I need the bladed half of a small suction fan: 2,800 Pa at about 2.7 l/s and 22,000 rpm, 25,000 at most. It turns anticlockwise seen from the motor. 60,000 a year.

Zero is the plane where the blades start; plus is toward the motor. A knurled brass hub, 5 mm across, runs from -5 to 1.5 mm, with a groove 1.5 mm wide and 4.4 mm in diameter halfway along. The motor's 3 mm shaft fills it and ends at -5 mm.

The inlet side is closed by a separate shroud: 30 mm radius, 21 mm eye, face at -6 mm, with blade-shaped grooves 0.5 mm deep. The chamber is 34 mm in radius at the motor end. Motor screw heads come down to 2.9 mm between 6.5 and 11.5 mm radius. The motor's bracket is at 4.3 mm, with windows from 17.5 to 31.5 mm radius that give access for balancing. The air is damp.

Pressure sets the size. At 30 mm radius and 22,000 rpm the tip runs at 69 m/s, and 2,800 Pa is about half of density times speed squared, a fair demand on a small fan.

Glass-filled PA6 is stiff and light. At 25,000 rpm a disc of it with a small bore sees about 0.83 x 1,360 x 78.5² = 7 MPa at the bore, far below its strength. The back plate is 1.5 mm thick. It is moulded round the brass hub: knurl and groove lock it, and no press fit strains the plastic.

Seven blades, 1.3 mm thick, sweep back from the eye to the edge. They are 6.5 mm high, so 0.5 mm enters the shroud's grooves for welding. A flat end would leave the weld nothing to melt, so each has an energy director along its middle: a ridge 0.4 mm wide and 0.25 mm high, from -6.5 to -6.75 mm, with sides at 60° to each other and a tip 0.11 mm wide. Its section is (0.4 + 0.11) / 2 x 0.25 = 0.064 mm². The blades' draft leaves 0.13 mm of play in the grooves, or 0.13 x 0.5 = 0.065 mm², which the melt fills; a ridge 0.5 mm wide would give 0.089 mm² and squeeze out into the air's way.

The boss rounds off toward the inlet and ends in a 1.2 mm floor on which the shaft stops; a small hole in it lets air out. On the back a ring 1 mm high, at 26.5 to 28.5 mm radius, lies under the bracket's windows. It is milled there to balance the finished fan, and stays below the screw heads.

CAD program (CadQuery, mm):

```python
"""Impeller. Back plate, boss and blades; the blades hang from z = 0. The shaft stops on the floor under the hub.
The fan is balanced to G6.3 as a unit, by milling the ring on the back plate through the bracket's windows."""

import math
import cadquery as cq

DRAFT = 0.6
INSERT_D, INSERT_L, INSERT_GROOVE, INSERT_GROOVE_W = 5, 6.5, 4.4, 1.5
IMPELLER_R = 30
IMPELLER_T = 1.5
BLADES = 7
BLADE_H = 6
BLADE_T = 1.3
BLADE_PATH = ((11.5, 0), (21, 36), (29, 58))  # radius and angle: swept back
BLADE_GROOVE, SHAFT_STOP_T, SHAFT_VENT = 0.5, 1.2, 1.2
DIRECTOR_W, DIRECTOR_H, DIRECTOR_SLOPE = 0.4, 0.25, 30  # energy director on each blade's end: its melt fills the play in the shroud's groove
BALANCE_R, BALANCE_H = (26.5, 28.5), 1


def polar(radius, angle):
    return radius * math.cos(math.radians(angle)), radius * math.sin(math.radians(angle))


def blade_plan(thickness, z):
    """An arc-shaped slot along the blade's path, on a plane at height z that faces down."""
    start, middle, end = [cq.Vector(*polar(r, angle)) for r, angle in BLADE_PATH]
    arc = cq.Edge.makeThreePointArc(start, middle, end)
    centre, half = arc.arcCenter(), thickness / 2

    def beside(point, distance):
        return point + (point - centre).normalized() * distance

    first = beside(start, half)
    return (
        cq.Workplane(cq.Plane((0, 0, z), (1, 0, 0), (0, 0, -1)))
        .moveTo(first.x, first.y)
        .threePointArc(beside(middle, half), beside(end, half))
        .threePointArc(end + arc.tangentAt(1) * half, beside(end, -half))
        .threePointArc(beside(middle, -half), beside(start, -half))
        .threePointArc(start - arc.tangentAt(0) * half, first)
        .close()
    )


def make_impeller_hub():
    """Knurled, and moulded into the impeller; its groove holds it along the axis. Retaining compound bonds it to the shaft."""
    groove = (
        cq.Workplane("XY")
        .workplane(offset=-INSERT_L / 2)
        .circle(INSERT_D)
        .circle(INSERT_GROOVE / 2)
        .extrude(INSERT_GROOVE_W / 2, both=True)
    )
    return cq.Workplane("XY").circle(INSERT_D / 2).extrude(-INSERT_L).cut(groove)


stop = IMPELLER_T - INSERT_L
nose, top, (inner, outer) = stop - SHAFT_STOP_T, IMPELLER_T + BALANCE_H, BALANCE_R

profile = (
    cq.Sketch()
    .polygon([
        (0, nose), (INSERT_D - 0.5, nose), (INSERT_D, 0), (IMPELLER_R, 0), (IMPELLER_R, IMPELLER_T),
        (outer, IMPELLER_T), (outer - 0.1, top), (inner + 0.1, top), (inner, IMPELLER_T),
        (INSERT_D + 0.3, IMPELLER_T), (INSERT_D + 0.1, top), (INSERT_D / 2 + 0.4, top), (INSERT_D / 2 + 0.3, IMPELLER_T),
        (0, IMPELLER_T), (0, nose),
    ])
    .vertices(cq.selectors.NearestToPointSelector((INSERT_D - 0.5, nose, 0)))
    .fillet(0.8)
    .reset()
    .vertices(cq.selectors.NearestToPointSelector((INSERT_D, 0, 0)))
    .fillet(1.5)
    .reset()
)
impeller = cq.Workplane("XZ").placeSketch(profile).revolve(360, (0, 0, 0), (0, 1, 0))

blade = blade_plan(BLADE_T, 0).extrude(BLADE_H + BLADE_GROOVE, taper=DRAFT)
director = blade_plan(DIRECTOR_W, -BLADE_H - BLADE_GROOVE).extrude(DIRECTOR_H, taper=DIRECTOR_SLOPE)
blade = blade.union(director)
for i in range(BLADES):
    impeller = impeller.union(blade.rotate((0, 0, 0), (0, 0, 1), i * 360 / BLADES))

vent = cq.Workplane("XY").workplane(offset=nose).circle(SHAFT_VENT / 2).extrude(SHAFT_STOP_T)
impeller = impeller.cut(vent).cut(make_impeller_hub().translate((0, 0, IMPELLER_T)))

result = impeller
```
